Behind the 3.5 mm nylon wall where a drone's folding arm is attached, something must take the pull of the arm's socket and spread it over the wall. Measured from the arm's axis, four M5 screws come through on a 61 mm square, and an M8 thread on the arm lock's pivot pin comes through 47 mm below. Cables pass through a 50 mm opening on the axis. At full thrust the rotor's lift puts 205 N m on the wall, pulling at the bottom and pressing at the top; the socket's flange ends 38.5 mm above the axis. Inside, the shoulder is about 80 mm wide, with 39 mm free above the axis and 66 mm below. The drone has two such joints and 2,000 drones are built a year.

If the two lower screws carried the moment alone, turning about the flange's upper edge, each would pull with 205 / (2 x 0.069) = 1.5 kN. Nylon cannot hold threads at that load, so all five threads go into one metal plate.

I choose 7.94 mm 6061-T6: thick enough for a full M5 or M8 thread, and light. It is laser-cut, and the threads are then drilled and tapped in a jig.

The plate is 72 mm wide. It ends 36 mm above the axis but runs 64 mm below, because the pull is at the bottom. That foot bears on the wall near both side cheeks, where the shoulder is stiffest, and it also holds the pivot pin. A 56 mm hole stands back 3 mm all round from the cable opening, so no metal edge touches the cables.

CAD program (OpenSCAD, mm):

```openscad
// Nut plate. The origin is on the arm's axis, +y is up, and the face at z = 7.94 lies against the wall.

$fn = 96;
eps = 0.01;

ROOT_BOLT = 30.5;
ROOT_BORE = 46;
LUG_Y = 47;

NUT_PLATE_T = 7.94;
NUT_PLATE_W = 36;
NUT_PLATE_FOOT = 64;
CORNER_R = 6;

half = NUT_PLATE_W;
foot = NUT_PLATE_FOOT;

module outline() {
    offset(r = CORNER_R) offset(delta = -CORNER_R)
        translate([-half, -foot]) square([2 * half, foot + half]);
}

module hole(d, x = 0, y = 0) {
    translate([x, y, -eps]) cylinder(d = d, h = NUT_PLATE_T + 2 * eps);
}

difference() {
    linear_extrude(NUT_PLATE_T) outline();  // its foot bears beside both cheeks, and anchors the arm lock's pivot pin
    hole(ROOT_BORE + 10, $fn = 180);

    // M5 and M8 threads, at their full diameter
    for (x = [-ROOT_BOLT, ROOT_BOLT], y = [-ROOT_BOLT, ROOT_BOLT])
        hole(5, x, y);
    hole(8, 0, -LUG_Y);
}
```
